Underneath a palletizer's elbow there is a round opening, 234.9 mm in bore, that leads to a grease nipple and a ring of screws. It has to be closed against falling dirt and stray hands, and opened again at each greasing. Inside the bore, three threaded M6 posts end just above the rim, evenly spaced on a 200 mm circle about the bore's axis. The cover hangs below the arm and carries nothing but its own weight while the arm swings. The yearly need is 60.

With no load but itself, a thin flat piece will do: a disc of 1.52 mm cold-rolled steel. It weighs about 0.5 kg, which three M6 screws hold easily.

The disc is 232.9 mm across. That leaves 1 mm all round inside the bore, enough for paint and for small errors in the posts, and too narrow for a finger. It lies inside the rim, so the rim protects its edge.

Three 6.6 mm holes on the 200 mm circle match the posts. Taking out three screws gives access to the whole opening, so the cover needs no separate flap for the grease gun.

Laser cutting makes outline and holes in one pass. It leaves the outline sharp, and the disc comes down into someone's hands at each greasing. Before painting, the outline is therefore brushed on both faces, which breaks its edges by 0.3 mm. A pressed rim would stiffen the disc, but would need a tool that 60 a year do not repay.

The model, in build123d:

```python
"""Elbow cover."""

import math
from functools import cache
from build123d import *

T1_5 = 1.52
CLEAR = {3: 3.4, 4: 4.5, 5: 5.5, 6: 6.6, 8: 9, 10: 11, 12: 13.5, 16: 17.5, 20: 22}
JOINT_D = 254
BOSS_WALL = 9.53  # wall of the tube round the opening; JOINT_D is its outside diameter
COVER_PCD = 200
FINE_EDGE = 0.3  # brushed off the outline on both faces, since hands meet it
UP, DOWN = (Align.CENTER, Align.CENTER, Align.MIN), (Align.CENTER, Align.CENTER, Align.MAX)
FLIP = Rot(180, 0, 0)
CUT = Mode.SUBTRACT


def polar(r, angle):
    return r * math.cos(math.radians(angle)), r * math.sin(math.radians(angle))


def circle_of(count, pcd, z=0, start=0, turn=Location()):
    return [Pos(*polar(pcd / 2, start + 360 * k / count), z) * turn for k in range(count)]


def holes(spots, d, depth):
    with Locations(*spots):
        Cylinder(d / 2, depth, align=DOWN, mode=CUT)


BOSS_BORE = JOINT_D - 2 * BOSS_WALL
COVER_SCREWS = circle_of(3, COVER_PCD, 0, 0, FLIP)


@cache
def make_elbow_cover():
    with BuildPart() as part:
        Cylinder(BOSS_BORE / 2 - 1, T1_5, align=UP)
        chamfer(part.edges().filter_by(GeomType.CIRCLE), FINE_EDGE)
        holes(COVER_SCREWS, CLEAR[6], T1_5)
    return part.part


result = make_elbow_cover()
```
